Design the cover over the encoder at the back of a robot joint's motor. Measure from the brake's rear face, z = 0, outward; angles are as seen from the brake.

- Brake: 71 mm across, with a centring rim 56 mm in diameter and 2 mm high. Three M3 screws on a 64 mm circle, at 60, 180 and 300°, pass through it and can hold the cover too.
- Encoder: 52 mm across, to z = 12; its screw heads reach z = 15.
- Encoder socket: 10.6 × 6 mm, 20 mm off the axis at 270°, mouth at z = 20. It must stay open for its plug.
- An acetal bush, 24.08 mm in diameter with a 27 × 2.5 mm collar on the encoder's side, guides a slowly turning cable tube on the axis. The cover carries it.

The load is only the drag of the wires. Clean, dry space. We need 900 a year.

The bush must run true to the motor, so the cover is a round part centred by the brake's own rim. I turn it from 6061-T6, drill it on the mill and anodise it.

A 56.04 mm recess, 2.2 mm deep, slips over the 56 mm rim without bottoming on it. The flange is 71 mm across, like the brake, and 3 mm thick. The three brake screws hold it through 3.4 mm holes. Behind the flange the cup narrows to 58 mm, which leaves the M3 heads room beside a 2 mm wall.

The roof's inside lies at z = 16, 1 mm above the encoder's screw heads. It is 3 mm thick and has a 24 mm bore, into which the bush presses with 0.08 mm interference; the collar rests on its inside. A 13 mm hole lets the socket through, since its diagonal is 12.2 mm. The socket's mouth then stands 1 mm proud of the roof, where a plug can be gripped.

The part in build123d (millimetres):

```python
"""Encoder cover. Here the brake's rear face lies at z = -137, and outward is -Z."""

from dataclasses import dataclass
from math import cos, radians, sin, tan
from build123d import *

LEAD_IN = 0.5
SLIP = 0.04
PITCH = {2: 0.4, 2.5: 0.45, 3: 0.5, 4: 0.7, 5: 0.8, 6: 1, 8: 1.25, 10: 1.5}
CLEAR = {2: 2.4, 2.5: 2.9, 3: 3.4, 4: 4.5, 5: 5.5, 6: 6.6, 8: 9}


def polar(r, angle, x=0, y=0):
    return (x + r * cos(radians(angle)), y + r * sin(radians(angle)))


def circle_of(pcd, count, first=0):
    return [polar(pcd / 2, first + 360 * k / count) for k in range(count)]


SHIELD_BACK = -121
BRAKE_BOLTS = circle_of(64, 3, 60)
BRAKE_D = 71
BRAKE_T = 16
ENCODER_D = 52
BRAKE_BACK = SHIELD_BACK - BRAKE_T
BRAKE_RIM = 56
BRAKE_RIM_H = 2
ENCODER_COVER_T, ENCODER_COVER_END, BUSH_D = 3, -156, 24
ENCODER_SOCKET = (0, -20, -157)


def up(z, x=0, y=0):
    return Plane((x, y, z), (1, 0, 0), (0, 0, 1))


def outline(plane, points, r=0):
    """A polygon on the plane; a third number rounds that corner, r all the others."""
    area = sum(a[0] * b[1] - a[1] * b[0] for a, b in zip(points, [*points[1:], points[0]]))
    with BuildSketch() as sketch:
        Polygon(*[p[:2] for p in (points if area > 0 else points[::-1])], align=None)
        for x, y, *own in points:
            if radius := own[0] if own else r:
                fillet(sketch.vertices().sort_by_distance((x, y, 0))[0], radius)
    return plane * sketch.face()


@dataclass
class Holes:
    """Holes below the plane: "drill", "tap", "ream", or "flat" for counterbores and spot faces. jig: drilled in a jig, with a long drill."""
    name: str
    plane: Plane
    spots: list
    d: float
    depth: float
    kind: str = "drill"
    jig: bool = False

    @property
    def drill(self):
        """Diameter and full depth of the first drill."""
        if self.kind == "tap":
            return self.d - PITCH[self.d], self.depth + 2 * PITCH[self.d]
        return (self.d - 0.2, self.depth + (0 if self.jig else 1)) if self.kind == "ream" else (self.d, self.depth)

    def solids(self):
        d, depth = self.drill
        point = 0 if self.kind == "flat" else d / 2 / tan(radians(59 if self.jig else 70))
        steps = [(self.d / 2, -self.depth), (d / 2, -self.depth)] if d != self.d else []
        section = Face(Wire.make_polygon([(r, 0, z) for r, z in dict.fromkeys([(0, 0), (self.d / 2, 0), *steps, (d / 2, -depth), (0, -depth - point)])]))
        hole = Solid.revolve(section, 360, Axis.Z)
        return [hole.moved(self.plane.location * Pos(*spot)) for spot in self.spots]


def machine(features):
    """Takes the features out of the part that is being built."""
    for feature in features:
        tools = feature.solids()
        for tool in [tools] if isinstance(feature, Holes) else tools:
            add(tool, mode=Mode.SUBTRACT)


@dataclass
class Turned:
    """A turned shape along Z from start. outside and inside list each diameter with the z at which it ends; outer corners are chamfered, and mouths are radii at the ends of the bore."""
    start: float
    outside: list
    inside: list = ()
    edge: float = LEAD_IN
    mouths: tuple = (0, 0)

    def contour(self, steps, outward):
        """(diameter, z) along the outside (outward = 1) or the bore (-1)."""
        points, z = [], self.start
        for k, (d, end) in enumerate(steps):
            for at, way, other in ((z, 1, k - 1), (end, -1, k + 1)):
                drop = outward * (d - steps[other][0]) / 2 if 0 <= other < len(steps) else 1
                c = round(min(self.edge, drop / 2, (end - z) / 3), 1) if d and drop > 0.3 else 0
                points += [(d - outward * 2 * c, at), (d, at + way * c)][::way] if c else [(d, at)]
            z = end
        return points

    def section(self):
        outside, bore = ([(d / 2, z) for d, z in self.contour(*side)] for side in ((self.outside, 1), (self.inside or [(0, self.outside[-1][1])], -1)))
        for r in self.mouths:
            bore = ([(bore[1][0], bore[0][1], r)] + bore[2:] if r else bore)[::-1]
        return outline(Plane.XZ, outside + bore[::-1])


ENCODER_ROOF = ENCODER_COVER_END + ENCODER_COVER_T
ENCODER_COVER = Turned(ENCODER_COVER_END, [(BRAKE_RIM + 2, BRAKE_BACK - ENCODER_COVER_T), (BRAKE_D, BRAKE_BACK)],
                       [(BUSH_D, ENCODER_ROOF), (ENCODER_D + 2, BRAKE_BACK - BRAKE_RIM_H - 0.2), (BRAKE_RIM + SLIP, BRAKE_BACK)], 0.3)
ENCODER_COVER_CUTS = [Holes("screw holes", up(BRAKE_BACK), BRAKE_BOLTS, CLEAR[3], ENCODER_COVER_T + 0.5),
                      Holes("way of the encoder's socket", up(ENCODER_ROOF), [ENCODER_SOCKET[:2]], 13, ENCODER_COVER_T + 0.5, "flat")]


def point(at, x=0, y=0, z=0):
    return [round(v, 3) for v in (at * Pos(x, y, z)).position]


def toward(at, x=0, y=0, z=1):
    return [round(v, 6) for v in (at * Pos(x, y, z)).position - at.position]


def end(copy, by, at, **more):
    return {"on": copy, "by": by, "at": point(at), "out": toward(at), "row": toward(at, 1, z=0), **more}


shape = ENCODER_COVER
cuts = ENCODER_COVER_CUTS

with BuildPart() as piece:
    revolve(shape.section())
    machine(cuts)

result = piece.part
```
